Five leads leave a servo motor's housing through a 15 x 20 mm window in its flat top, a sixth starts from an earth screw beside it, and this part must seal all six against oil mist and keep them off the metal; 3,000 a year. In mm from the centre of the sheet cover that clamps it (x across, y to the rear), the housing's window is centred at (0, 4), four 3.2 leads rise at (0, -5.5), (±3.5, -1.5) and (0, 4), two 1.8 leads at (±1.5, 11.5), and the cover's M3 screws stand at (±14, ±13.5). The cover is 37 x 39 inside and leaves 6 above the housing, with a window of 13.6 x 19.6 centred at (0, -1.5) that runs into a 9.6 round one at (0, 11); an earth screw with an 8 washer, 4.4 high in all, sits on the housing at (0, -11.5), and its 3.4 lug barrel, 4.5 high, stands under the first lead.

One moulding in nitrile rubber seals six leads, the housing and the cover at once. Its pad is 34 × 36 mm and 6.7 mm high, so the cover squeezes it by 0.7 mm onto the housing. Rubber hardly changes volume, so the pad is 1.5 mm clear of the cover all round, and a hollow in each long side gives it somewhere to go.

The lead holes are 0.4 mm under their leads, 2.8 and 1.4 mm, and grip them. Through the cover's window rise a tapered tower, 11.5 mm high, round the thick leads and a round boss, 9 mm high, round the thin ones. They hold the sheet's cut edge away from the insulation.

A pocket 4.8 mm deep underneath takes the earth screw and its lug. All holes run one way, so the mould needs only straight pins.

The part in FreeCAD (millimetres):

```python
"""Lead bush."""

import math

import FreeCAD as App
import Part
from FreeCAD import Vector

CLEARANCE = {3: 3.4, 4: 4.5, 5: 5.5}


def corners_of(x, y):
    return [(x, y), (-x, y), (-x, -y), (x, -y)]


DECK_W = 39
LEAD_COVER = (DECK_W, 41, 7)
LEAD_COVER_T = 1
LEAD_SCREWS = corners_of(14, 13.5)
BUSH_TOWER_Y, BUSH_TOWER = -1.5, (13, 19, 11.5)
BUSH_BOSS_Y, BUSH_BOSS = 11, (9, 9)
POWER_LEAD_D = 3.2
BRAKE_LEAD_D = 1.8
BUSH_GRIP = 0.4  # the holes are so much under their leads
POWER_HOLES = {"earth": (0, -5.5), "U": (-3.5, -1.5), "W": (3.5, -1.5), "V": (0, 4)}
BRAKE_HOLES = {"plus": (-1.5, 11.5), "minus": (1.5, 11.5)}
EARTH_SCREW_Y, EARTH_POCKET = -11.5, 4.8  # on a spot that stays bare
EARTH_WASHER = (4.3, 8, 0.5)
LUG_BARREL = (3.4, 4)


def rounded_rectangle(width, height, radius, centre=Vector(0, 0, 0)):
    """Wire of a rectangle with round corners, parallel to XY."""
    arcs = [
        Part.makeCircle(radius, centre + Vector(x, y, 0), Vector(0, 0, 1), 90 * i, 90 * i + 90)
        for i, (x, y) in enumerate(corners_of(width / 2 - radius, height / 2 - radius))
    ]
    edges = []
    for i, arc in enumerate(arcs):
        edges.append(Part.makeLine(arcs[i - 1].Vertexes[-1].Point, arc.Vertexes[0].Point))
        edges.append(arc)
    return Part.Wire(edges)


def holes(spots, d, start, end):
    """Holes along Z, from start to end."""
    return [Part.makeCylinder(d / 2, abs(end - start), Vector(x, y, min(start, end))) for x, y in spots]


def bush_tower_outline(more=0):
    """The raised part of the lead bush, and the window for it."""
    tower = rounded_rectangle(
        BUSH_TOWER[0] + 2 * more, BUSH_TOWER[1] + 2 * more, 3 + more, Vector(0, BUSH_TOWER_Y, 0)
    )
    boss = Part.Wire(Part.makeCircle(BUSH_BOSS[0] / 2 + more, Vector(0, BUSH_BOSS_Y, 0)))
    return [Part.Face(tower), Part.Face(boss)]


BUSH_PAD = (LEAD_COVER[0] - 5, LEAD_COVER[1] - 5, LEAD_COVER[2] - LEAD_COVER_T + 0.7)  # the cover squeezes it by 0.7, and by 0.9 when its skirt meets the deck

bush = Part.Face(rounded_rectangle(*BUSH_PAD[:2], 2)).extrude(Vector(0, 0, BUSH_PAD[2]))
for x in (-BUSH_PAD[0] / 2, BUSH_PAD[0] / 2):  # room for the rubber to give
    notch = Part.Face(rounded_rectangle(10, 17, 4, Vector(x, 0, 0)))
    bush = bush.cut(notch.extrude(Vector(0, 0, BUSH_PAD[2])))

for face in bush_tower_outline():
    bush = bush.fuse(face.extrude(Vector(0, 0, BUSH_BOSS[1]))).removeSplitter()

inset = (BUSH_TOWER[2] - BUSH_BOSS[1]) * math.tan(math.radians(10))
tower_top = Part.makeLoft(
    [
        rounded_rectangle(*BUSH_TOWER[:2], 3, Vector(0, BUSH_TOWER_Y, BUSH_BOSS[1])),
        rounded_rectangle(
            BUSH_TOWER[0] - 2 * inset,
            BUSH_TOWER[1] - 2 * inset,
            3 - inset,
            Vector(0, BUSH_TOWER_Y, BUSH_TOWER[2]),
        ),
    ],
    True,
    True,
)
bush = bush.fuse(tower_top).removeSplitter()

# room for the earth screw
slot_w = LUG_BARREL[0] + 0.8
earth_y = POWER_HOLES["earth"][1]
slot = Part.makeBox(slot_w, earth_y - EARTH_SCREW_Y, EARTH_POCKET, Vector(-slot_w / 2, EARTH_SCREW_Y, 0))
slot_end = Part.makeCylinder(slot_w / 2, EARTH_POCKET, Vector(0, earth_y, 0))
washer = Part.makeCylinder(EARTH_WASHER[1] / 2 + 0.3, EARTH_POCKET, Vector(0, EARTH_SCREW_Y, 0))
bush = bush.cut(slot.multiFuse([slot_end, washer]).removeSplitter())

drills = holes(LEAD_SCREWS, CLEARANCE[3], 0, BUSH_PAD[2])
drills += holes(POWER_HOLES.values(), POWER_LEAD_D - BUSH_GRIP, 0, BUSH_TOWER[2])
drills += holes(BRAKE_HOLES.values(), BRAKE_LEAD_D - BUSH_GRIP, 0, BUSH_TOWER[2])
for drill in drills:
    bush = bush.cut(drill)

result = bush.removeSplitter()
Part.show(result)
```
